This is the sliding lower half of the left telescopic landing leg on a 190 kg drone. All heights are from its lower end, which stands in a 40.1 mm socket, 48 mm deep, with a 10 mm cross pin at 24 mm. At full extension it runs in two bushes of 40.15 mm bore, at 184–214 and 544–574 mm. It then slides up 120 mm.

A 10 mm pin fixed in the outer leg crosses it at 344 mm when extended and ends the stroke both ways. Torque links outside the leg keep the piston from turning. The socket's pin is turned 4.7° clockwise from that one, seen from above. A 28 mm shock cartridge works inside. After the full stroke the top must still clear a pin whose underside is 639 mm above the lower end. Landing bends it at the lower bush with about 660 N m, or 900 with drift, at right angles to the leg's pin. 24 a year.

Bending sets the section. A 40 × 3 mm tube has a section modulus of 3,003 mm³, so 900 N m gives 300 MPa. That rules out 6061, and 7075-T6 yields at 503. The 34 mm bore clears the cartridge.

I saw drawn tube to 585 mm. That reaches 11 mm past the upper bush at full extension and leaves 54 mm to the pin above when compressed.

The stop pin works in a slot milled through both walls, 11 mm wide and 130.1 long. The ends stop the pin, and the flanks clear it by 0.5 mm, so it doesn't carry twist. The slot starts at 219 mm, just above the lower bush, and never enters it as the piston rises. It also lies near the neutral axis of the main bending, so it takes only 1% off the section modulus, but it parts the tube where the shear is greatest. At 900 N m the bushes, 360 mm apart, put 2.5 kN of shear across it. Each half then bends by itself, with 1.25 kN × 59.5 mm = 74 N m at either end of the slot. That puts 277 MPa on the slot's edges, at 269 mm³, and 198 MPa on the tube's outer faces, at 376 mm³. The main bending, 688 N m halfway along the slot, puts 64 MPa on the edges and 232 on the outer faces. The two add up on the edges at the slot's upper end, to about 340 MPa, and on the outer faces at its lower end, to about 430. 7075-T6 still holds, but with only a seventh in hand.

The socket's pin hole is reamed to 9.97 mm for a press fit, turned by the 4.7°. Hard anodising, 25 µm, gives the bushes a surface to run on. Drawn tube can come over 0.1 mm oversize and then wouldn't enter the socket, so the outside is first ground to 40.00 mm at most. The layer adds 0.025 mm to that, and would take as much off the pin hole, which is plugged meanwhile.

The model, in OpenSCAD:

```openscad
// Piston L.

$fn = 96;

PIN_HOLE_10 = 9.97;  // reamed for ISO 2338 m6 dowels
GEAR_SPLAY = 38;
LEG_LONG = 788;
PISTON_D = 40;
PISTON_WALL = 3;
PISTON_LONG = 585;
MAIN_STROKE = 120;
LEG_PIN = 160;
LINK_T = 12;
COLLAR_GAP = 4;
GEAR_RAKE = 6;
KNUCKLE_SOCKET = [25, 73];

KNUCKLE_TURN = atan2(-sin(GEAR_SPLAY) * sin(GEAR_RAKE), cos(GEAR_SPLAY));  // the lowered wheel runs straight and upright
LEG_END = LEG_LONG - KNUCKLE_SOCKET[1] - LINK_T - COLLAR_GAP - MAIN_STROKE;
LEG_PIN_Z = LEG_END - LEG_PIN;  // like LEG_END, measured down from the pivot on which the leg folds
KNUCKLE_PIN = (KNUCKLE_SOCKET[0] + KNUCKLE_SOCKET[1]) / 2;

eps = 0.01;

module slot_overall(length, width) {
    hull()
        for (side = [-1, 1])
            translate([0, side * (length - width) / 2])
                circle(d = width);
}

// As y along the piston: the leg's pin ends its stroke, and runs clear of both flanks.
module piston_slot() {
    translate([0, LEG_LONG - KNUCKLE_SOCKET[0] - LEG_PIN_Z - MAIN_STROKE / 2])
        slot_overall(MAIN_STROKE + 10.1, 11);
}

module piston_l() {
    difference() {
        cylinder(d = PISTON_D, h = PISTON_LONG);
        translate([0, 0, -eps])
            cylinder(d = PISTON_D - 2 * PISTON_WALL, h = PISTON_LONG + 2 * eps);
        rotate([90, 0, 0])
            linear_extrude(2 * PISTON_D, center = true)
                piston_slot();
        translate([0, 0, KNUCKLE_PIN - KNUCKLE_SOCKET[0]])
            rotate([90, 0, KNUCKLE_TURN])
                cylinder(d = PIN_HOLE_10, h = PISTON_D + 2 * eps, center = true);
    }
}

piston_l();
```
